Two lengths of aluminium rail meet end to end, and the 50 mm bore inside them is a water main at 6 bar carrying about 5 L/s. This part seals the bore across the joint and keeps both lengths in line within 0.2 mm, so that wheels pass smoothly; from the joint's face each bore is reamed to 51 mm for 24.5 mm, with a 1.5 mm chamfer at its mouth. A separate plate takes the pull along the rail, the water stands in the main for years, and 60 joints are made a year.

The joint needs a seal and a locating sleeve at once, and a turned tube gives both. It is 50.9 mm outside in the 51 mm bores, so the two bores can be out of line by 0.1 mm at most. Being round, it cannot keep one length from twisting against the other; the plate does that, as it is bolted flat across the tops of both.

Each half has a groove for an O-ring of 46 x 2.5 mm. Between the groove's 46.9 mm floor and the bore there is 2.05 mm, which squeezes the ring by 18 %. The rings seal on the bore, so the rail's end faces need not be tight.

A low collar in the middle lies in the two chamfers. It keeps the nipple from sliding into one side, yet lets the rail faces touch. Each half is 24 mm long, 0.5 mm short of the reamed depth.

The water passes a 42 mm bore, at 3.6 m/s for 5 L/s, and 2.45 mm of wall is left under the grooves. The material is 6061, hard-anodised, so that the joint brings no second metal into the water.

CAD program (OpenSCAD, mm):

```openscad
// Rail nipple. Seals the main across a splice, and keeps the two lengths flush.

$fn = 96;

CORD_GROOVE = 3.3;
PLUG_D = 50.9;
PLUG_GROOVE = 46.9;
PLUG_SEAL = 12;
PLUG_L = 24;
PLUG_CHAMFER = 1;
BORE_D = 42;
BORE_CHAMFER = 0.5;

// diameters and heights
PLUG_NOSE = [
    [PLUG_D, PLUG_SEAL],
    [PLUG_GROOVE, PLUG_SEAL],
    [PLUG_GROOVE, PLUG_SEAL + CORD_GROOVE],
    [PLUG_D, PLUG_SEAL + CORD_GROOVE],
    [PLUG_D, PLUG_L - PLUG_CHAMFER],
    [PLUG_D - 2 * PLUG_CHAMFER, PLUG_L]
];
NIPPLE_HALF = concat(
    [[PLUG_D + 2.4, 0.2], [PLUG_D, 1.4]],  // its collar lies in the two chamfers
    PLUG_NOSE,
    [[BORE_D + 2 * BORE_CHAMFER, PLUG_L], [BORE_D, PLUG_L - BORE_CHAMFER]]
);

module half_section(half) {
    polygon(concat(
        [for (i = [len(half) - 1 : -1 : 0]) [half[i][0] / 2, -half[i][1]]],
        [for (p = half) [p[0] / 2, p[1]]]
    ));
}

rotate_extrude()
    half_section(NIPPLE_HALF);
```
